A pusher motor sits on top of a model glider's pylon. It needs a smooth cover that lets cooling air out past it.

- Datum: centre of the motor's mounting face. x runs aft, z up.
- The motor's axis rises aft by 8 degrees. Its rotating can is 28 mm across and ends 31 mm behind the face.
- The cover stands on a sloping deck: a plane through x -64, z 7.5, falling aft at 31 degrees. The pylon's outline on it runs from x -64 to x 3 and is about 43 mm across at its widest.
- The motor's mount offers a screw boss on each side at x -40, z -2, about 19 mm off centre, for 2 x 6.5 mm tapping screws.
- Air enters through the deck and leaves round the can.
- It must come off with the motor in place, once the propeller is removed.
- Outdoor use, 0 to 40 °C. 12,000 a year.

The cover carries no load but the air's, so it is a thin ABS shell, injection moulded with a 1.05 mm wall. It continues the pylon's lines and runs out to nothing at the front, where its top meets the deck.

The rear is open and about 32 mm wide inside. That leaves some 2 mm beside the 28 mm can and more above and below, through which the air is drawn out. The shell ends about 23 mm behind the mounting face, so the last part of the can stands free.

The shell closes under the motor at the rear, so it cannot lift straight off. It slides off aft and 14 degrees upward, and the mould opens along the same line. One 2.2 mm hole on each side takes a screw. They are drilled in a jig, since they lie across the mould's opening.

The model, in build123d:

```python
"""Motor fairing. x runs aft from the glider's nose, z up; the centre of the motor's mounting face, the brief's datum, lies at x 510, z 167."""

import math
from functools import cache
from build123d import *

DRAFT = math.tan(math.radians(1))
CLEAR = 2.2
LEFT, RIGHT = -1, 1
NACELLE = [(360, 135, 148, 162, 14), (400, 125, 148, 168, 20), (442, 124, 152, 174, 22), (487, 128, 161, 183, 21), (510, 133, 166, 187, 19), (523, 142, 169, 188, 18), (533, 152, 170, 188, 17)]
SEAM_SLOPE = 31
SEAM = Plane((446, 0, 174.5)).rotated((0, SEAM_SLOPE, 0))  # deck under the motor fairing
FAIRING_WALL = 1.05
FAIRING_SCREW = (470, 165)


def eased(rows, count, weight=1.0):
    """Sections at even steps, on curves that pass through the rows and never overshoot them."""
    steps = [math.hypot(b[0] - a[0], weight * max(abs(v - u) for u, v in zip(a[1:], b[1:]))) for a, b in zip(rows, rows[1:])]
    rates = [[(v - u) / h for u, v in zip(a, b)] for a, b, h in zip(rows, rows[1:], steps)]
    slopes = [rates[0], *([2 * p * q / (p + q) if p * q > 0 else 0 for p, q in zip(a, b)] for a, b in zip(rates, rates[1:])), rates[-1]]
    out = []
    for i in range(count):
        s, k = i * sum(steps) / (count - 1), 0
        while k < len(steps) - 1 and s > steps[k]:
            s, k = s - steps[k], k + 1
        t, h = s / steps[k], steps[k]
        out.append([(1 + 2 * t) * (1 - t) ** 2 * a + t * (1 - t) ** 2 * h * p + t * t * (3 - 2 * t) * b + t * t * (t - 1) * h * q
                    for a, b, p, q in zip(rows[k], rows[k + 1], slopes[k], slopes[k + 1])])
    return out


def both(right):
    return [right, right.mirror(Plane.XZ)]


def frame(x, keel, chine, top, bilge, flank, half, side, shoulder):
    """Poles of the two curves of a half section: keel to chine, chine to top. Both leave the centre plane with draft."""
    low, high = chine - keel, top - chine
    poles = [(0, keel), (0.55 * bilge, keel + DRAFT * bilge), (bilge, keel + 0.1 * low), (flank, keel + 0.6 * low), (half, chine),
             (side, chine + 0.45 * high), (shoulder, chine + 0.88 * high), (0.55 * shoulder, top - DRAFT * shoulder), (0, top)]
    return [Vector(x, y, z) for y, z in poles]


def inset(frames, wall, ends):
    """The frames of the room behind a wall; ends: how far its first and last frame move along x."""
    out, last = [], len(frames) - 1
    for i, f in enumerate(frames):
        ring = [Vector(f[1].X, -f[1].Y, f[1].Z), *f, Vector(f[7].X, -f[7].Y, f[7].Z)]
        out.append([])
        for j, p in enumerate(f):
            around = (p - ring[j]).normalized() + (ring[j + 2] - p).normalized()
            along = frames[min(i + 1, last)][j] - frames[max(i - 1, 0)][j]
            inward = along.cross(around).normalized() * (wall / (around.length / 2))
            if i in (0, last):
                inward += along * ((ends[i == last] - inward.X) / along.X)
            out[-1].append(p + inward)
    return out


def skin(frames, wall=0.0, ends=None):
    """A smooth body through frames, or with wall the room in it."""
    if wall:
        frames = inset(frames, wall, ends or (wall, -wall))
    halves = [Wire([Edge.make_bezier(*f[:5]), Edge.make_bezier(*f[4:])]) for f in frames]
    caps = [Face(Wire([e for half in both(halves[k]) for e in half.edges()])) for k in (0, -1)]
    return Solid(Shell([*(face for side in both(Shell.make_loft(halves)) for face in side.faces()), *caps]))


def blister(rows, wall=0.0, ends=None):
    return skin([frame(x, low, mid, top, 0.86 * w, w, w, w, 0.86 * w) for x, low, mid, top, w in eased(rows, 12)], wall, ends)


@cache
def side_of(body, x, z):
    """Point and outward normal on a body's right side."""
    return max(body.find_intersection_points(Axis((x, 0, z), (0, 1, 0))), key=lambda hit: hit[0].Y)


def block(x, y, z, taper=0.0):
    """A box between limits, which narrows by taper from the first z to the second."""
    less = abs(z[1] - z[0]) * math.tan(math.radians(taper))
    (x0, x1), (y0, y1) = sorted(x), sorted(y)
    if not taper:
        return Solid.make_box(x1 - x0, y1 - y0, abs(z[1] - z[0]), Plane((x0, y0, min(z))))
    ring = lambda d, h: Wire.make_polygon([(x0 + d, y0 + d, h), (x1 - d, y0 + d, h), (x1 - d, y1 - d, h), (x0 + d, y1 - d, h)])
    return Solid.make_loft([ring(0, z[0]), ring(less, z[1])], ruled=True)


def bore(seat, diameter, depth, start=0.0):
    """A round hole into the work under a screw's seat."""
    return Solid.make_cylinder(diameter / 2, depth - start, seat.offset(-depth))


def flipped(seat, side):
    return Plane((seat.origin.X, side * seat.origin.Y, seat.origin.Z), z_dir=(seat.z_dir.X, side * seat.z_dir.Y, seat.z_dir.Z))


@cache
def square_seats(body, x, z):
    point, normal = side_of(body, x, z)
    return [flipped(Plane(point + normal * 0.01, z_dir=normal), side) for side in (LEFT, RIGHT)]


def fairing_seats():
    return square_seats(nacelle(), *FAIRING_SCREW)


@cache
def nacelle(wall=0.0):
    return blister(NACELLE, wall, (wall, 1))


def over_deck(lift=0.0):
    return SEAM.location * block((-80, 180), (-40, 40), (lift, 120))


def moulded_motor_fairing():
    with BuildPart() as fairing:
        add(nacelle())
        add(over_deck(0.05), mode=Mode.INTERSECT)
        add(nacelle(FAIRING_WALL), mode=Mode.SUBTRACT)
    return fairing.part


def fairing_holes():
    return [(seat, CLEAR, 3) for seat in fairing_seats()]


blank = moulded_motor_fairing()
holes = fairing_holes()

with BuildPart() as piece:
    add(blank)
    add([bore(seat, diameter, depth, -1) for seat, diameter, depth in holes], mode=Mode.SUBTRACT)

result = piece.part
```
